- Body of the first joint of a robot arm. It turns ±175° on its own output and carries the next joint at its side.
- Datum: where the joint axis z meets the side axis x; +z toward the cap.
- Output bearing: outer ring 80 × 13 mm, from z −52 to −39, held by a ring with six M4 screws on a 92 mm circle.
- Gear ring: 85 mm across, 10 mm thick, seated at z −13, twelve M4 on 75 mm.
- Motor unit: centred on 85 mm like the gear, foot at z 0.5, body up to 97.4 mm across, three M3 on 92 mm.
- Cap: bore 101.5 mm, rim at z 53.6, on a 2 mm O-ring.
- Next joint: 86 mm spigot, 12 mm long, seated on the socket's floor at x 60, its back flush with the branch's mouth at x 72; ten radial M4 threads 7 mm in, one 3 mm pin 40 mm off centre.
- A 5 mm cable and a thin coax go from beside the motor into the side.
- Load: 204 N m peak.
- 200 a year, wiped with cleaner.

Gear, motor and bearing need true seats inside a body with a side branch. I cast it in A356 round one sand core, then bore the seats and the 98 mm room for the motor, which has only 0.3 mm to spare a side; milling it from solid would turn most of the block into chips.

The 85 mm bore is the key feature. It centres both gear ring and motor with 0.01 mm of play, so the two stay in line with each other. Above it the bore opens to 98 mm for the motor, leaving a 4 mm wall in the 106 mm body. The bearing seat is bored from the other end.

The branch is 96 mm across, with 5 mm of wall round the spigot. Peak torque puts 204 / (10 × 0.043) = 470 N on each of the ten radial screws.

A 22 mm passage just above the motor's foot leads the cables into the branch. A 101 mm lip centres the cap. A small notch at the output end takes a gauge that holds the axis while its encoder is zeroed.

The part in CadQuery (millimetres):

```python
"""Base housing."""

import cadquery as cq

PITCH = {3: 0.5, 4: 0.7}
CLEAR = {4: 4.5}
SUNK_HEAD = {4: 9}  # countersinks for ISO 10642
LEAD_IN = 0.5
PILOT = 0.01  # play of the pilots that centre the three parts of a gear
DOWEL_D, DOWEL_L, DOWEL_IN = 3, 10, 6  # the pins that clock the links, and how deep they are pressed in
BASE_REACH = 72
LINK_ANGLES = [a for a in range(30, 360, 30) if a % 180]  # the ten screws of a socket
ZERO_NOTCH, ZERO_ANGLE, ZERO_D = (4, 8), 105, 3  # a gauge in the housing's notch and the link's hole holds an axis while its encoder is zeroed
LIP_H = 4
PASSAGE_D = 22
TIE_ANGLE = 30


class Socket:
    """The mouth of a link: it takes a spigot, a dowel in its floor, and radial countersunk screws."""
    od = 96
    bore = 86
    depth = 12
    m = 4
    setback = 7  # of the screws, from the mouth
    dowel = -40  # its x


class Size:
    """One size of joint, about its axis z; the branch leaves at z = 0, the output looks down."""
    d = 106
    end = -52
    rim = 52
    roller = (50, 80, 13)  # crossed roller bearing: bore, outside, width
    seal = (63, 70, 3)  # lip seal at the output: bore, outside, width
    clamp = 4  # thickness of the inner clamp
    ring_pcd = 92
    spline = (85, 10, 75, 4)  # outside, width, bolt circle, how deep the screw heads are sunk
    cup = (63, 22, 40, 5, 30, 20)  # outside, height from its foot to the circular spline, boss, boss height, bolt circle, bore
    m = 4  # screws of clamp ring and circular spline
    count = 12  # screws in the circular spline
    wall = -2.5  # the can's front wall begins here
    tie_pcd = 92

    room = d - 8
    roller_top = end + roller[2]
    cup_z = roller_top + clamp
    seat = cup_z + cup[1]
    ledge = wall + 3  # the motor can stands here


s, j = Socket, Size


def tapped(pcd, count, start, z, d, depth, way=-1):
    """Blind tapped holes on a bolt circle, with their core holes; way: -1 down, 1 up."""
    core = d - PITCH[d]
    drilled = depth + 3 * PITCH[d]
    threads = (
        cq.Workplane("XY", origin=(0, 0, z))
        .polarArray(pcd / 2, start, 360, count)
        .circle(d / 2)
        .extrude(way * depth)
    )
    cores = (
        cq.Workplane("XY", origin=(0, 0, z))
        .polarArray(pcd / 2, start, 360, count)
        .circle(core / 2)
        .extrude(way * drilled)
    )
    return threads.union(cores)


# joint body and branch
branch = (
    cq.Workplane("XZ")
    .polyline([(0, 0), (0, -s.od / 2), (BASE_REACH, -s.od / 2), (BASE_REACH, 0)])
    .close()
    .revolve(360, (0, 0), (1, 0))
)
housing = (
    cq.Workplane("XY", origin=(0, 0, j.end))
    .circle(j.d / 2)
    .extrude(j.rim - j.end)
    .rotate((0, 0, 0), (0, 0, 1), 180)
    .union(branch)
)
housing = housing.edges("%BSPLINE").fillet(3)

# centres the cap
lip = cq.Workplane("XY", origin=(0, 0, j.rim)).circle((j.d - 5) / 2).extrude(LIP_H)
housing = housing.union(lip)

# Bores from the output end to the cap end. One bore centres both circular spline and motor can.
roller_r = j.roller[1] / 2
seal_r = (j.seal[0] + 5) / 2
cup_r = (j.cup[0] + 3) / 2
pilot_r = (j.spline[0] + PILOT) / 2
bores = (
    cq.Workplane("XZ")
    .polyline([
        (0, j.end),
        (roller_r + LEAD_IN, j.end),
        (roller_r, j.end + LEAD_IN),
        (roller_r, j.roller_top),
        (seal_r, j.roller_top),
        (seal_r, j.roller_top + 1),
        (cup_r, j.roller_top + 1),
        (cup_r, j.seat),
        (pilot_r, j.seat),
        (pilot_r, j.ledge - LEAD_IN),
        (pilot_r + LEAD_IN, j.ledge),
        (j.room / 2, j.ledge),
        (j.room / 2, j.rim + LIP_H),
        (0, j.rim + LIP_H),
    ])
    .close()
    .revolve(360, (0, 0), (0, 1))
)
housing = housing.cut(bores)

# socket, and the hollow behind it
floor = BASE_REACH - s.depth
hollow_r = (s.bore - 12) / 2
mouth = (
    cq.Workplane("XZ")
    .polyline([
        (j.d / 2 + 1, 0),
        (j.d / 2 + 1, hollow_r),
        (floor, hollow_r),
        (floor, s.bore / 2),
        (BASE_REACH - LEAD_IN, s.bore / 2),
        (BASE_REACH, s.bore / 2 + LEAD_IN),
        (BASE_REACH, 0),
    ])
    .close()
    .revolve(360, (0, 0), (1, 0))
)
passage = (
    cq.Workplane("YZ", origin=(j.room / 2 - 3, 0, j.ledge + 0.5 + PASSAGE_D / 2))
    .circle(PASSAGE_D / 2)
    .extrude(BASE_REACH - j.room / 2 + 3)
)
housing = housing.cut(mouth).cut(passage)

notch = (
    cq.Workplane("XY", origin=(0, -j.d / 2, j.end))
    .circle(ZERO_NOTCH[0] / 2)
    .extrude(ZERO_NOTCH[1])
)
housing = housing.cut(notch)

# Tapped holes from the cap end, and from the output end
housing = (
    housing
    .cut(tapped(j.spline[2], j.count, 180 / j.count, j.seat, j.m, 4 * j.m - 4.5))
    .cut(tapped(j.tie_pcd, 3, TIE_ANGLE, j.ledge, 3, 10.5))
    .cut(tapped(j.ring_pcd, 6, 0, j.end, j.m, 2 * j.m + 1.5, way=1))
)

# dowel in the socket's floor
dowel = (
    cq.Workplane("YZ", origin=(floor, 0, -s.dowel))
    .circle((DOWEL_D + 0.05) / 2)
    .extrude(-(DOWEL_L - DOWEL_IN + 1))
)
housing = housing.cut(dowel)

# radial countersunk screws
screw_x = BASE_REACH - s.setback
clear_r, sink_r = CLEAR[s.m] / 2, SUNK_HEAD[s.m] / 2
screw = (
    cq.Workplane("XZ", origin=(screw_x, 0, 0))
    .polyline([
        (0, -s.od / 2 - 0.2),
        (sink_r + 0.2, -s.od / 2 - 0.2),
        (clear_r, -s.od / 2 + sink_r - clear_r),
        (clear_r, -s.bore / 2 + 1),
        (0, -s.bore / 2 + 1),
    ])
    .close()
    .revolve(360, (0, 0), (0, 1))
)
for angle in LINK_ANGLES:
    housing = housing.cut(screw.rotate((0, 0, 0), (1, 0, 0), angle))

# hole for the gauge
gauge = (
    cq.Workplane("XY", origin=(screw_x, 0, -s.od / 2 - 1))
    .circle(ZERO_D / 2)
    .extrude((s.od - s.bore) / 2 + 2)
    .rotate((0, 0, 0), (1, 0, 0), ZERO_ANGLE)
)
housing = housing.cut(gauge)

result = housing
```
